We need 24,000 connecting rods a year for a three-plunger pump. From the crankpin's centre, the crosshead pin lies 52 mm forward. The crankpin is 35.95 mm in diameter, 27 mm wide and has a 9 mm throw at 950 rpm; it can't be threaded through a closed eye. A separate cap closes the big end. It has holes for M6 screws at ±24 mm, and two lips 57 mm apart and 2 mm high that must locate on the rod.

The crosshead pin is 12 × 28 mm, fixed in a tongue 13 mm wide that ends 14 mm behind it and widens 11 mm ahead of it. Guide ways, at most 13 mm wide, run above and below the tongue and end 38 mm ahead of the crank's axis. Neighbouring rods are 34 mm away. The push is 5.4 kN, the pull about 0.3 kN, with splash oil only.

The tongue and the ways fill the middle, so the small end has to be a fork. Its 13.4 mm gap clears both, and runs back to 23.5 mm from the crankpin's centre, so the ways never meet its root.

I die cast the rod in A380 and let it run directly on the steel pins, which saves bushes. The big end is 25 mm wide: 5.4 kN over 36 × 25 mm is 6 MPa. The fork is 29 mm across, which leaves 5 mm to the next rod. Its cheeks bear on 7.3 mm of pin each, at 31 MPa. That is high, so a 2.5 mm hole feeds oil to each eye, and a 4 mm one feeds the big end.

The eyes have a 10 mm radius, 1 mm short of the tongue's shoulder. At the split, a step 56.98 mm wide fits between the cap's lips with 0.02 mm of play. Rod and cap are then bored together, and stay a pair. The play has to be that small because the bore has only 0.05 mm of clearance on the crankpin: with 0.06 mm of play, a cap that goes back to the other side could pinch it by 0.01 mm. With 0.02 mm, the crankpin keeps 0.03 mm.

The part in FreeCAD (millimetres):

```python
"""Connecting rod."""

from math import cos, radians, sin, tan

import FreeCAD as App
import Part
from FreeCAD import Vector

DRAFT = 1.5
STOCK = 0.5
LEAN = tan(radians(DRAFT))
M6 = (6, 1, 5)
CRANK_D = 36
ROD_L, ROD_W, RING_R, EYE_R, LUG_L, LUG_W, LUG_Y, ROD_SCREW_Y = 52, 25, 23, 10, 15, 12, 31.5, 24
FORK_W, FORK_AT, FORK_GAP, FORK_ROOT = 29, 28, 13.4, RING_R + 0.5
REGISTER_W, REGISTER_H, REGISTER_FIT = 57, 2.5, 0.02  # the cap's lips close over a step on the rod, with less play than the crankpin has
BIG_OIL_HOLE, EYE_OIL_HOLE, CHEEK_Z = 4, 2.5, 10.4
PIN_D = 12
PIN_FIT = 0.03

X, Y, Z = Vector(1, 0, 0), Vector(0, 1, 0), Vector(0, 0, 1)


def both_sides(*side):
    return [(x, -v) for x, v in side] + list(side[::-1])


def prism(points, reach):
    """Closed outline through the points, extruded by reach to either side."""
    face = Part.Face(Part.makePolygon(points + points[:1]))
    return face.translated(reach * -1).extrude(reach * 2)


def upright(radius, x):
    """Cylinder along z, centred on the rod's mid plane."""
    return Part.makeCylinder(radius, 2 * FORK_W, Vector(x, 0, -FORK_W), Z)


def lug_outline(x, radius):
    """Rounded outline of the lugs at x; the corner centres stay put as the radius shrinks."""
    y, z = LUG_Y - 3, (LUG_W + 0.6) / 2 - 3
    arcs = []
    for i, (cy, cz) in enumerate([(y, z), (-y, z), (-y, -z), (y, -z)]):
        angles = [radians(90 * i + a) for a in (0, 45, 90)]
        arcs.append(Part.Arc(*[Vector(x, cy + radius * cos(a), cz + radius * sin(a)) for a in angles]))
    edges = []
    for arc, following in zip(arcs, arcs[1:] + arcs[:1]):
        edges.append(arc.toShape())
        edges.append(Part.LineSegment(arc.EndPoint, following.StartPoint).toShape())
    return Part.Wire(edges)


tip, half = ROD_L + EYE_R + 1, ROD_W / 2

# forked shank
shank = prism(
    [
        Vector(4, -20, 0),
        Vector(ROD_L + 2, 0.25 - EYE_R, 0),
        Vector(ROD_L + 2, EYE_R - 0.25, 0),
        Vector(4, 20, 0),
    ],
    Z * FORK_W,
).fuse(upright(EYE_R, ROD_L))
fork_slot = prism(
    [
        Vector(x, 0, z)
        for x, z in both_sides((0, FORK_GAP / 2 - 0.3 - tip * LEAN), (tip, FORK_GAP / 2 - 0.3))
    ],
    Y * LUG_Y,
)

# big end and flanks; the die opens along x
ring = upright(RING_R + STOCK, -STOCK)
flanks = prism(
    [
        Vector(x, 0, z)
        for x, z in both_sides(
            (-STOCK, half),
            (RING_R, half + 0.4),
            (FORK_AT, FORK_W / 2),
            (tip, FORK_W / 2 - 0.6),
        )
    ],
    Y * LUG_Y,
)
lugs = Part.makeLoft(
    [lug_outline(-STOCK, 3), lug_outline(LUG_L, 3 - (LUG_L + STOCK) * LEAN)], True, True
)
body = shank.cut(fork_slot).fuse(ring).common(flanks).fuse(lugs).removeSplitter()

# oil pockets relieve the bore at the split
pockets = prism(
    [Vector(x, y, 0) for x, y in both_sides((-1, CRANK_D / 2 + 1), (4, CRANK_D / 2 - 1.2))],
    Z * FORK_W,
)
body = body.cut(pockets)

# split face, crank bore, screw holes and big end oil hole
split = Part.makeBox(10, 2 * LUG_Y, FORK_W, Vector(-10, -LUG_Y, -FORK_W / 2))
body = body.cut(split).cut(upright(CRANK_D / 2, 0))
for y in (-ROD_SCREW_Y, ROD_SCREW_Y):
    body = body.cut(Part.makeCylinder(M6[0] / 2, ROD_L, Vector(0, y, 0), X))
body = body.cut(Part.makeCylinder(BIG_OIL_HOLE / 2, ROD_L, Vector(0, 0, 0), X))

# register step
step_w = REGISTER_W - REGISTER_FIT
register = Part.makeBox(REGISTER_H, 2 * LUG_Y, ROD_W, Vector(0, -LUG_Y, -half)).cut(
    Part.makeBox(REGISTER_H, step_w, ROD_W, Vector(0, -step_w / 2, -half))
)
body = body.cut(register)

# fork gap, pin bore and eye oil holes
body = body.cut(
    Part.makeBox(2 * (ROD_L - FORK_ROOT), 60, FORK_GAP, Vector(FORK_ROOT, -30, -FORK_GAP / 2))
)
body = body.cut(upright((PIN_D + PIN_FIT) / 2, ROD_L))
for z in (-CHEEK_Z, CHEEK_Z):
    body = body.cut(Part.makeCylinder(EYE_OIL_HOLE / 2, EYE_R + 1, Vector(ROD_L, 0, z), X))

result = body.removeSplitter()
Part.show(result)
```
